Inside a stacker's mast, a hydraulic power pack and a run of wiring stand close to the moving carriage and need guarding. There are two equal bays, so 400 covers a year. Measure from a bay's centreline and from the plane of the frame's cross ties, whose back faces have M6 threads 87 mm either side, at 270 and 760 mm above the floor. The pack is 132 mm wide, reaches 107 mm behind that plane and stands between 200 and 686 mm above the floor. Its 2.2 kW motor, in the upper part, gives off heat. A hanging cable chain passes 79 mm to one side, between 33 and 132 mm behind the plane, and the carriage's plates pass 153 mm behind it. The wiring in the other bay climbs past 1,100 mm, where the guard may end.

A hat section suits this narrow space: two feet on the ties, two sides and a flat crown. I laser-cut and fold it from 2 mm DC01, which needs no tool of its own and makes both covers alike.

Outside it is 148 mm wide, so it stays 5 mm away from the cable chain. Inside there are 6 mm on each side of the pack. The crown's inner face lies 111 mm behind the ties, 4 mm beyond the pack, and its outside is 40 mm short of the carriage's plates.

The cover runs from 192 to 1,100 mm above the floor, which takes in the pack and the wiring. Twenty slots, 44 × 6 mm, sit in the crown around 610 mm, beside the motor, to let its heat out. Four 6.6 mm holes in the feet match the ties' threads, and the screws are reached from the fork side.

The model, in build123d:

```python
"""Bay cover. Covers the power pack in one bay and the wiring in the other.

x is measured from the bay's centreline, y runs toward the forks and z up from the floor; the ties' back faces lie at y = -121.
"""

from math import acos, sin, tan
from build123d import *

CLEAR = {3: 3.4, 4: 4.5, 5: 5.5, 6: 6.6, 8: 9, 10: 11, 12: 13.5}
NEAR, FAR = SIDES = (1, -1)
MAST_DEEP = 121
TIE_Z = (270, 480)
MAST_TIE_Z = (700, 820)
BAY_COVER_T, BAY_COVER_X, BAY_COVER_HALF, BAY_COVER_FOOT, BAY_COVER_Y, BAY_COVER_Z = 2, 184, 74, 87, -8, (192, 1100)


def path(points, closed=False):
    """Lines through (x, y) corners; a third number rounds that corner."""
    n, corners = len(points), []
    for i, p in enumerate(points):
        here = Vector(p[0], p[1])
        if len(p) < 3:
            corners.append([here])
            continue
        a, b = ((Vector(*points[k % n][:2]) - here).normalized() for k in (i - 1, i + 1))
        half = acos(a.dot(b)) / 2
        reach = p[2] / tan(half)
        corners.append([here + a * reach, here + (a + b).normalized() * (p[2] / sin(half) - p[2]), here + b * reach])
    edges = []
    for i, corner in enumerate(corners):
        if len(corner) == 3:
            edges.append(Edge.make_three_point_arc(*corner))
        if (closed or i < n - 1) and (corners[(i + 1) % n][0] - corner[-1]).length > 1e-6:
            edges.append(Edge.make_line(corner[-1], corners[(i + 1) % n][0]))
    return Wire(edges)


def outline(points):
    face = Face(path(points, closed=True))
    return face if face.normal_at().Z > 0 else -face


def both(half):
    """The far side's corners, then the near side's."""
    return [(-p[0], *p[1:]) for p in half[::-1]] + list(half)


def inset(points, by):
    """The same run of corners, moved to its left."""
    ways = [(Vector(*b[:2]) - Vector(*a[:2])).normalized() for a, b in zip(points, points[1:])]
    moved = []
    for p, a, b in zip(points, ways[:1] + ways, ways + ways[-1:]):
        q = Vector(*p[:2]) + Vector(-a.Y - b.Y, a.X + b.X) * (by / (1 + a.dot(b)))
        moved.append((q.X, q.Y, *(r - by if a.cross(b).Z > 0 else r + by for r in p[2:])))
    return moved


def strip(points, t):
    """The section of a bent sheet that lies to the left of the points."""
    return outline(list(points) + inset(points, t)[::-1])


def level(z):
    return Plane.XY.offset(z)


def across(y):
    """Sketch x and z; it grows toward the front."""
    return Plane.XZ.offset(-y)


def spot(at, out):
    """A place on a face, with z out of it and x level."""
    out = Vector(out)
    return Plane(at, x_dir=(1, 0, 0) if abs(out.Z) > 0.999 else Vector(0, 0, 1).cross(out), z_dir=out).location


def turned(points, axis=Axis.Z):
    """Revolves (radius, height) corners about z, or (x, radius) corners about x."""
    with BuildPart(mode=Mode.PRIVATE) as body:
        revolve((Plane.XZ if axis == Axis.Z else Plane.XY) * outline(points), axis)
    return body.part


def bore(places, profile):
    tool = turned([(0, 0), *profile, (0, profile[-1][1])])
    with Locations(*places):
        add(tool, mode=Mode.SUBTRACT)


def drill(places, d, depth):
    bore(places, [(d / 2, 0), (d / 2, -depth)])


BACK = (0, 1, 0)
TIE_HEIGHTS = [*TIE_Z, sum(MAST_TIE_Z) / 2]
BAY_SCREWS = [[spot((s * BAY_COVER_X + k * BAY_COVER_FOOT, BAY_COVER_T - MAST_DEEP, z), BACK) for s in SIDES for k in SIDES] for z in TIE_HEIGHTS[::2]]

foot = BAY_COVER_T - MAST_DEEP
near = [(BAY_COVER_HALF, BAY_COVER_Y, 2 * BAY_COVER_T), (BAY_COVER_HALF, foot, BAY_COVER_T), (BAY_COVER_FOOT + 11, foot)]
with BuildPart() as cover:
    extrude(level(BAY_COVER_Z[0]) * strip(both(near)[::-1], BAY_COVER_T), BAY_COVER_Z[1] - BAY_COVER_Z[0])
    with BuildSketch(across(BAY_COVER_Y)):  # vents
        with Locations((0, 610)), GridLocations(56, 14, 2, 10):
            SlotOverall(44, 6)
    extrude(amount=BAY_COVER_T, mode=Mode.SUBTRACT)
    drill([Pos(-BAY_COVER_X, 0) * p for row in BAY_SCREWS for p in row[:2]], CLEAR[6], BAY_COVER_T)

result = cover.part
```
